A battery pack's lid has an opening through which the last high-voltage links are fitted. This part closes it.

Datum: the opening's middle, on the lid's top.
- Opening 600 × 100 mm in 1.5 mm steel sheet, which is earthed.
- M4 nuts are pressed into the lid at (±75, ±60.5), (±225, ±60.5) and (±310.5, 0) mm.
- A sponge gasket goes between: 2 mm thick when squeezed, 21 mm wide round the opening.
- With the pack in its frame, a tube crosses 21 mm above the lid along one long edge, from y = 55 to 95 mm, over four of the nuts. The pack slides out for work on its links.
- It must keep fingers and splashes away from the pack's 166 V, and come off with a hand tool.
- No pressure from inside: the pack has its own vent.
- 400 a year.

This is a flat lid on a sponge, and the seal's one risk is that it bows up between the screws and lets the gasket go slack. Steel 2 mm thick, thicker than the lid under it, spans the 150 mm between screws. It needs no folded edge, so it stays one laser-cut blank.

At 642 × 142 mm it covers the whole 21 mm gasket on every side. The ten holes are 4.5 mm for M4, which takes up small errors in the pressed-in nuts. Their centres lie 10.5 mm from the edge, in the middle of the gasket's width, so the screws pull straight down on the sponge.

Gasket, cover and low button heads stand about 6 mm above the lid, well under the tube. That leaves 15 mm over the four screws below it, too little for the 18 mm short arm of their 2.5 mm hex key, so the cover comes off only once the pack is slid out.

The DC01 blank is zinc plated against damp, and not painted. Paint and sponge would part the cover from the earthed lid, so a loose 166 V lead could make it live. On bare zinc all ten screw heads earth it, whichever face is up; a single ring left free of paint would rust, and would miss the head if the cover went on upside down. The way to earth leads on through the nuts, so the lid's designer is asked to keep paint out of their threads. Each time the cover is fitted, a meter must show less than 0.1 ohm from it to the lid's earth screw. The corners have 12 mm radii, which keeps hands and the sponge from catching on them.

CAD program (CadQuery, mm):

```python
"""Hatch cover, zinc plated and not painted, so that its screws earth it. The opening's middle is at x = 0, y = 450; z = 0 is half way through the sheet, 3 above the lid's top."""

import cadquery as cq

SIDES = (1, -1)
SHEET = 2
HATCH, HATCH_Y, HATCH_LAND = (600, 100), 450, 21  # the opening's edge is 17 from the nearest screw of the links inside: an insulated socket of 22 has 6 to spare
HATCH_SCREWS = [(x, HATCH_Y + s * (HATCH[1] + HATCH_LAND) / 2) for x in (-225, -75, 75, 225) for s in SIDES] + [(s * (HATCH[0] + HATCH_LAND) / 2, HATCH_Y) for s in SIDES]
CLEAR = {3: 3.4, 4: 4.5, 5: 5.5, 6: 6.6, 8: 9, 10: 11, 12: 13.5}

t = SHEET
window = False

sheet = (
    cq.Workplane("XY")
    .box(HATCH[0] + 2 * HATCH_LAND, HATCH[1] + 2 * HATCH_LAND, t)
    .edges("|Z")
    .fillet(12)
    .translate((0, HATCH_Y, 0))
)
screw_holes = cq.Workplane("XY").pushPoints(HATCH_SCREWS).circle(CLEAR[4] / 2).extrude(t, both=True)
sheet = sheet.cut(screw_holes)

if window:
    opening = (
        cq.Workplane("XY")
        .box(*HATCH, 2 * t)
        .edges("|Z")
        .fillet(8)
        .translate((0, HATCH_Y, 0))
    )
    sheet = sheet.cut(opening)

result = sheet
```
